Two cross members carry the lower table of a heat press on its welded steel base, and this is one of them. The base offers three level tops, 50 mm above the bench: a spine 60 mm wide on the centre line, and a rail on each side from 114 to 154 mm out. The table's ribbed underside lies 82 mm above the bench. It has blind M6 threads, 14 mm deep, 88 mm either side of the centre line and directly over the member. A pad covers the table's top, so its M6 x 16 socket screws, with 14 mm washers 1.5 mm thick, have to go in from below. Pressing puts 1.7 kN on each member. The workshop is dry, and 4,000 are needed a year.

The gap between base and table is 32 mm, so a 32 x 32 x 2.5 mm square tube in S235 fills it with no packing. It is sawn to 290 mm, which ends it 9 mm short of each rail's outer edge and leaves a ledge for the weld.

The table screws fall between spine and rail, so a key can reach them from underneath. Each position has a 6.6 mm hole in the top wall and a 16 mm hole in the bottom wall, which lets the 14 mm washer and the screw head through. The head then clamps on the top wall alone and can't crush the tube. A 16 mm screw less 2.5 mm of wall and the 1.5 mm washer leaves 12 mm in the thread.

Bending between spine and rail stays under 20 MPa. The piece is powder coated with the base after welding.

CAD program (CadQuery, mm):

```python
"""Bearer, drawn about its own centre, which lies 66 mm above the bench; y runs across the press and z up."""

import cadquery as cq

M6_CLEAR = 6.6
BEARER, BEARER_L, ACCESS_D = dict(w=32, h=32, wall=2.5, r=4), 290, 16
TABLE_SCREWS = (50, 88)
SIDES = (-1, 1)


def box_tube(length, w, h, wall, r):
    outer = cq.Workplane("XY").box(w, length, h).edges("|Y").fillet(r)
    inner = (
        cq.Workplane("XY")
        .box(w - 2 * wall, length, h - 2 * wall)
        .edges("|Y")
        .fillet(r - wall)
    )
    return outer.cut(inner)


screws = [(0, s * TABLE_SCREWS[1]) for s in SIDES]

bearer = (
    box_tube(BEARER_L, **BEARER)
    .faces(">Z")
    .workplane(origin=(0, 0, 0))
    .pushPoints(screws)
    .hole(M6_CLEAR)
    .faces("<Z")
    .workplane(origin=(0, 0, 0))
    .pushPoints(screws)
    .hole(ACCESS_D, BEARER["h"] / 2)
)

result = bearer
```
